The lid of a console safe swings on a 4 mm pin, and this leaf holds that pin to the fixed top plate. Use the pin's axis as datum, with y towards the rear.

The plate's underside is 4.2 mm above the axis. It starts 5.5 behind the axis and ends 37.5 behind it. The leaf is to be joined to it for good, before coating. The lid's own leaf leaves four gaps, 15.2 wide, at x = ±13.6 and ±68. At x = ±40.8 hang two springs. Each has a 1.8 mm leg that runs 20 to the rear, 6.5 to the left of the coil's middle, and bears on the plate's underside.

When somebody pushes the open lid against its stop, the pin is driven forward with about 1,700 N. The cabin can be damp. Quantity: 3,000 a year.

The forward push tries to uncurl the knuckles. Four of them, 14.4 mm wide, give 57.6 mm in all. At a mean radius of 3.2 mm, 1,700 N bends 2 mm sheet to about 140 MPa, plus 15 in tension. Mild steel could yield there, so the leaf is S355.

It is laser cut, curled 290° round a 2.2 mm inside radius, welded and then powder coated with the plate. The knuckles fill their gaps with 0.4 mm a side. Behind them a flat lap, 182 mm wide and 24.5 deep, lies against the plate and has room for a row of six spot welds.

Two slots, 3 mm wide and 23 long from the axis, let the springs' legs reach the plate itself. The rear corners are rounded to 3 mm.

The part in FreeCAD (millimetres):

```python
"""Frame leaf."""

import FreeCAD as App
import Part
from FreeCAD import Vector

T = 2
OPEN_REAR = 134
KNUCKLE_R = 2.2
CURL = 290
HINGE_Y = 128.5
NOTCH_PITCH = 27.2
NOTCH_W = 15.2
KNUCKLE_W = 14.4
KNUCKLE_XS = [k * NOTCH_PITCH for k in (-2.5, -0.5, 0.5, 2.5)]
SPRING_XS = [k * NOTCH_PITCH for k in (-1.5, 1.5)]
FRAME_LEAF_L = 30
LEAF_ROOT = OPEN_REAR - HINGE_Y
FRAME_LEAF_W = 182
LEAF_R = 3
LEG_SLOT = (3, 23)

way = 1

plate = Part.makeBox(
    FRAME_LEAF_W,
    FRAME_LEAF_L - LEAF_ROOT,
    T,
    Vector(-FRAME_LEAF_W / 2, LEAF_ROOT, KNUCKLE_R),
)
corners = [
    e
    for e in plate.Edges
    if e.BoundBox.ZLength > T / 2 and e.BoundBox.YMin > FRAME_LEAF_L - 0.01
]
plate = plate.makeFillet(LEAF_R, corners)

tabs = [
    Part.makeBox(KNUCKLE_W, LEAF_ROOT, T, Vector(x - KNUCKLE_W / 2, 0, KNUCKLE_R))
    for x in KNUCKLE_XS
]

leg_slots = []
for x in SPRING_XS:
    left = x - NOTCH_W / 2
    r = LEG_SLOT[0] / 2
    end_y = LEG_SLOT[1] - r
    slot = Part.makeBox(LEG_SLOT[0], end_y, T, Vector(left, 0, KNUCKLE_R))
    end = Part.makeCylinder(r, T, Vector(left + r, end_y, KNUCKLE_R))
    leg_slots.append(slot.fuse(end))

knuckles = []
for x in KNUCKLE_XS:
    x0, x1 = x - KNUCKLE_W / 2, x + KNUCKLE_W / 2
    z0, z1 = KNUCKLE_R, KNUCKLE_R + T
    section = Part.makePolygon(
        [
            Vector(x0, 0, z0),
            Vector(x1, 0, z0),
            Vector(x1, 0, z1),
            Vector(x0, 0, z1),
            Vector(x0, 0, z0),
        ]
    )
    knuckles.append(
        Part.Face(section).revolve(Vector(0, 0, 0), Vector(way, 0, 0), CURL)
    )

result = plate.multiFuse(tabs).cut(leg_slots).multiFuse(knuckles).removeSplitter()
Part.show(result)
```
